At the elbow of an awning's right arm, this fitting joins the inner tube to the elbow pin. It also carries a crossbar's pin and lets the spring cable through. 2,000 a year, outdoors.

- Elbow pin: 16 mm, gripping 74.6 mm. Datum: its axis at mid-grip.
- Seen from the shoulder, the tube's centre line passes 34 mm to the right of the datum, measured square to the pin, and 9 mm above, measured along the pin. Seen along the tube, the pin is rolled 14.5 degrees, its top away from the tube; its top also leans 6 degrees onward along the arm.
- Tube bore 40 × 65 mm, oval; it ends 62 mm short of the pin. Side screws M6, 25 mm in.
- The part turning in this one: 37.5 mm radius, 49.5 high. Its shoulder, 45.3 mm from the pin at the height of the lugs' inner faces, must be stopped at 160.5 degrees of opening.
- Cable: two 5 mm legs, 13 mm apart, 5.5 mm below the tube's centre line.
- Crossbar pin: 9.85 mm, square to the tube's centre line, 24 mm beyond the elbow and 60 mm aside on the elbow pin's side. Its lowest 20 mm is held, from 24.5 mm above the tube's centre line down.
- Load: 330 Nm downward.

The tube, the elbow pin and the crossbar pin all point different ways. Milling that from solid wastes most of the block, so I forge it in 6061-T6 and machine only what mates, then powder-coat it with the spigot, bores and threads masked.

The fork is 74 mm high with a 50.4 mm slot, which leaves two 11.8 mm lugs. 330 Nm over their 62 mm spacing is 5.3 kN each, or 28 MPa on the pin. The slot's floor is 39 mm from the pin, 1.5 mm clear of the turning part. The lugs' end faces are turned 19.5 degrees, so at the stop the shoulder meets them along their inner edges and not at a corner.

The spigot is 39.7 × 64.7 mm and 55 mm long, set to the tube's own direction, with 0.15 mm all round for adhesive. A 25 mm bore through it passes both cable legs and leaves 7 mm of wall at the sides.

A boss on the upper lug is faced square to the crossbar pin. Its 10 mm socket is 20 mm deep, with a cross hole for an M5 retaining screw.

CAD program (FreeCAD, mm):

```python
"""Right fork."""

from math import atan2, cos, degrees, radians, sin, tan

import FreeCAD as App
import Part
from FreeCAD import Vector

arm_length, arm_w, arm_h, arm_wall = 1486, 45, 70, 2.5
elbow_roll = 14.5
elbow_lean = 6
elbow_offset, elbow_drop = 34, 9  # the offset is also the cable's lever
full_swing = 82
elbow_butt = 62
elbow_spigot = 55
spigot_screw = 25
spigot_tap = 14
spigot_w, spigot_h = arm_w - 2 * arm_wall - 0.3, arm_h - 2 * arm_wall - 0.3
forge_draft, forge_r, body_w, body_from, slot_floor = 3, 3, 54, 44, -39
cable_bore, cable_drop, cable_depth = 25, 5.5, 85  # the bore's drop is below the tube's centre line
pin_d = 16
fork_h = 74
fork_gap = 50.4
bar_pin_at = (arm_length + 24, -60, 62.5)  # the bar's axis, on the inner section
socket_top, socket_depth, socket_screw = -38, 20, -47  # from the bar's axis


def pos(x=0, y=0, z=0):
    return App.Placement(Vector(x, y, z), App.Rotation())


def turn(axis, angle):
    return App.Placement(Vector(0, 0, 0), App.Rotation(Vector(*axis), angle))


def placed(shape, placement):
    shape.Placement = placement
    return shape


def opening(angle):
    """The elbow's angle when the inner section has swung out by angle."""
    a, roll, lean = radians(angle), radians(elbow_roll), radians(elbow_lean)
    return 2 * degrees(atan2(sin(a) * cos(roll), cos(a) * cos(lean) + sin(a) * sin(roll) * sin(lean)))


def to_elbow(hand):
    """From the pin at a section's eye to the elbow pin."""
    return (
        pos(arm_length)
        * turn((1, 0, 0), hand * elbow_roll)
        * pos(y=-hand * elbow_offset)
        * turn((0, 1, 0), elbow_lean)
        * pos(z=-elbow_drop)
    )


def outline(points, radius):
    """Rounded corners from counterclockwise (x, y) or (x, y, radius).

    Each is its arc's centre, the outward normals at the arc's ends, and the radius, negative in a hollow corner.
    """
    corners = [Vector(p[0], p[1], 0) for p in points]
    rounded = []
    for i, (x, y, r) in enumerate([(*p, radius)[:3] for p in points]):
        before = (corners[i] - corners[i - 1]).normalize()
        after = (corners[(i + 1) % len(corners)] - corners[i]).normalize()
        u, v = Vector(before.y, -before.x, 0), Vector(after.y, -after.x, 0)
        if before.cross(after).z < 0:
            r = -r
        rounded.append((Vector(x, y, 0) - (u + v) * (r / (1 + u.dot(v))), u, v, r))
    return rounded


def forged(corners, thickness):
    """A shape with draft to both sides of the parting at z = 0."""
    height = thickness / 2
    inset = height * tan(radians(forge_draft))
    up = Vector(0, 0, height)
    ends = [
        (centre + u * r, centre + u * (r - inset) + up, centre + v * r, centre + v * (r - inset) + up)
        for centre, u, v, r in corners
    ]
    sides = []
    for i, (centre, u, v, r) in enumerate(corners):
        low, high = ends[i][:2]
        last_low, last_high = ends[i - 1][2:]
        sides.append(Part.Face(Part.makePolygon([last_low, low, high, last_high, last_low])))
        slant = Part.LineSegment(low, high).toShape()
        sides.append(slant.revolve(centre, Vector(0, 0, r), degrees(u.getAngle(v))))
    caps = []
    for z in (0, height):
        rim = [e for f in sides for e in f.Edges if abs(e.CenterOfMass.z - z) < 0.01]
        caps.append(Part.Face(Part.Wire(rim)))
    half = Part.Solid(Part.Shell(sides + caps))
    half = half.makeFillet(forge_r, [e for e in half.Edges if e.CenterOfMass.z > height - 0.01])
    return half.fuse(half.mirror(Vector(0, 0, 0), Vector(0, 0, 1))).removeSplitter()


def spigot_plane(hand):
    """Where a section's tube butts on its elbow fitting; z runs into the tube, and x across its width."""
    butt = App.Placement(
        Vector(arm_length - elbow_butt, 0, 0),
        App.Rotation(Vector(0, 1, 0), Vector(0, 0, -1), Vector(-1, 0, 0)),
    )
    return to_elbow(hand).inverse() * butt


def make_fitting(forging, butt, spigot_length):
    """A forging with its spigot milled and tapped."""
    r, c = spigot_w / 2, (spigot_h - spigot_w) / 2
    slot = [
        Part.Arc(Vector(r, c, 0), Vector(0, c + r, 0), Vector(-r, c, 0)),
        Part.LineSegment(Vector(-r, c, 0), Vector(-r, -c, 0)),
        Part.Arc(Vector(-r, -c, 0), Vector(0, -c - r, 0), Vector(r, -c, 0)),
        Part.LineSegment(Vector(r, -c, 0), Vector(r, c, 0)),
    ]
    spigot = Part.Face(Part.Wire([s.toShape() for s in slot])).extrude(Vector(0, 0, spigot_length))
    waste = Part.makeBox(100, 120, spigot_length + 20, Vector(-50, -60, 0)).cut(spigot)
    part = forging.cut(placed(waste, butt))
    for s in (1, -1):
        side = butt * pos(s * spigot_w / 2, 0, spigot_screw) * turn((0, 1, 0), 90 * s)
        part = part.cut(placed(Part.makeCylinder(3, spigot_tap), side * pos(z=-spigot_tap)))
    return part


near, far_side, stub = elbow_offset - body_w / 2, elbow_offset + body_w / 2, -elbow_butt - elbow_spigot - 6.5


def socket(hand):
    """The crossbar's axis over the elbow fork; z runs up the crossbar pin."""
    return to_elbow(hand).inverse() * pos(bar_pin_at[0], hand * bar_pin_at[1], bar_pin_at[2])


def fork_forging():
    stop = body_from + fork_gap * tan(radians(forge_draft))  # at the parting; the draft brings the lugs' ends in to 45.3 at the slot, where the turning part's shoulder meets them
    a = radians(opening(full_swing) - 180)
    nose = [(stop * cos(a) - y * sin(a), stop * sin(a) + y * cos(a)) for y in (0, 34)]
    top = socket(1) * pos(z=socket_top)
    x, y = top.Base.x, top.Base.y
    boss = Part.makeCone(14.5, 11.5, fork_h / 2 + 20, Vector(x, y + 2, 0), Vector(0, 0, 1))
    corners = outline(
        [(stub, near), (-34, near), (-18, -28, 20), (26, -38, 14), *nose, (-30, far_side, 30), (stub, far_side)], 6
    )
    body = forged(corners, fork_h).fuse(boss).removeSplitter()
    foot_at = Vector(x, y + 2, fork_h / 2)
    foot = min(body.Edges, key=lambda e: (e.CenterOfMass - foot_at).Length)  # the foot of the boss
    body = body.makeFillet(forge_r - 0.5, [foot])
    return body.cut(placed(Part.makeCylinder(15, 20), top))


def make_left_fork():
    cable = spigot_plane(1) * pos(0, cable_drop, elbow_spigot)
    screw = socket(1) * pos(z=socket_screw) * turn((1, 0, 0), 90)
    part = make_fitting(fork_forging(), spigot_plane(1), elbow_spigot)
    for tool in (
        Part.makeBox(120, 140, fork_gap, Vector(slot_floor, -70, -fork_gap / 2)),
        Part.makeCylinder(pin_d / 2, 2 * fork_h, Vector(0, 0, -fork_h)),
        placed(Part.makeCylinder(cable_bore / 2, cable_depth), cable * pos(z=-cable_depth)),
        placed(Part.makeCylinder(5, socket_depth), socket(1) * pos(z=socket_top - socket_depth)),
        placed(Part.makeCylinder(2.5, 20), screw),
    ):
        part = part.cut(tool)
    return part.removeSplitter()


result = make_left_fork().mirror(Vector(0, 0, 0), Vector(0, 1, 0))
Part.show(result)
```
